The base of a five-tine grapple is a welded box: two horizontal plates with upright ears between them that carry the tine pivots. Design the lower plate. Positions are from the grapple's axis.

- Five pairs of ears, 72° apart. Each ear is 1.5 mm thick and ends in a tab 4 mm long, centred 13.3 mm out and 5.7 mm to either side of the pair's middle. The ears reach inward to 8.9 mm.
- The pivots lie 21 mm out. Each can load its pair of ears with about 235 N.
- At this plate's level the moving tines come in to a radius of 19.4 mm on each pair's middle line.
- Five M2 cap screws, with heads 3.8 mm across, sit under the upper plate at 12.2 mm radius, on the middle lines. They are fitted and tightened from below, through this plate.
- Wet scrap strikes it from underneath.

Since the ears overhang to the pivots, they need holding at top and bottom, and this plate is the bottom hold. I cut it by laser from 1.5 mm stainless 304, the same thickness as the ears, which suits the welds.

The outline has ten sides. Its longer edges stop at 17.6 mm, 1.8 mm clear of the tines, and straight edges join one pair of ears to the next. Ten slots, 4.2 by 1.7 mm, hold the ears in place for welding with 0.1 mm of play on each side. At least 1.7 mm of metal remains outside every slot.

Five 5 mm holes let the screw heads through with 0.6 mm to spare all round, and the key after them. Each hole is 2.3 mm from the nearest slot. The middle stays solid, which keeps scrap out and stiffens the plate.

The part in CadQuery (millimetres):

```python
"""Base floor."""

import math

import cadquery as cq

TINES = 5
PITCH = 360 / TINES
PLAY = 0.2  # of a tab in its slot, and beside a hinged piece
TAB = 4
SPINE_W = 9.5
EAR_T = 1.5
EAR_OUT = 17.6
EAR_TAB_X = 13.3
EAR_Y = SPINE_W / 2 + PLAY
DECK_T = 1.5
FLOOR_HOLE = 5
FOOT_SCREW_R = 12.2


def base_plate(thickness):
    """Ten-sided, with a slot for each ear."""
    corner_r = math.hypot(EAR_OUT, EAR_Y + EAR_T)
    corner_a = math.atan2(EAR_Y + EAR_T, EAR_OUT)
    angles = [math.radians(k * PITCH) + side * corner_a for k in range(TINES) for side in (-1, 1)]
    corners = [(corner_r * math.cos(a), corner_r * math.sin(a)) for a in angles]
    plate = cq.Workplane("XY").polyline(corners).close().extrude(thickness)
    slots = (
        cq.Workplane("XY")
        .pushPoints([(EAR_TAB_X, side * (EAR_Y + EAR_T / 2)) for side in (-1, 1)])
        .rect(TAB + PLAY, EAR_T + PLAY)
        .extrude(thickness)
    )
    for k in range(TINES):
        plate = plate.cut(slots.rotate((0, 0, 0), (0, 0, 1), k * PITCH))
    return plate


# let the core screws and their key through
screw_holes = (
    cq.Workplane("XY")
    .polarArray(FOOT_SCREW_R, 0, 360, TINES)
    .circle(FLOOR_HOLE / 2)
    .extrude(DECK_T)
)

result = base_plate(DECK_T).cut(screw_holes)
```
